A copper winding inside a resin-filled transformer is cooled by water, and this part leads the water through the bottom of the housing. With the frame's underside as zero and up as positive, the winding has an 8.05 mm hole from 13 mm to a shoulder at 21 mm, and a 6 mm channel beyond. An insulating bush of 8.05 mm bore sits in the cover and reaches from 0 to -11 mm. Below it comes a compression elbow for 8 mm tube, whose socket floor lies at -30 mm. Bush and elbow go on from below, after the part is fixed. Flow is about 4 l/min at 6 bar, tested at 10 bar. We use 300 a year.

Since bush and elbow slide on from below, the part can have no flange or bead: it is a plain length of drawn copper tube, 8 mm outside and 51 mm long, from the shoulder in the winding to the floor of the elbow.

Copper brazes readily to the copper winding. The hole leaves 0.05 mm on the diameter for the braze to flow into, over 8 mm of depth, and the joint is then sealed for good in the resin.

The 6 mm bore continues the winding's channel without a step, and 4 l/min runs through it at 2.4 m/s. That leaves a 1 mm wall for the elbow's olive to bite on. Pressure hardly matters: at 10 bar the hoop stress is 1 × 3 / 1 = 3 MPa.

The part in CadQuery (millimetres):

```python
"""Water stub."""

import cadquery as cq

STUB_D = 8
STUB_Z = (-30, 21)

result = (
    cq.Workplane("XY", origin=(0, 0, STUB_Z[0]))
    .circle(STUB_D / 2)
    .circle((STUB_D - 2) / 2)
    .extrude(STUB_Z[1] - STUB_Z[0])
)
```
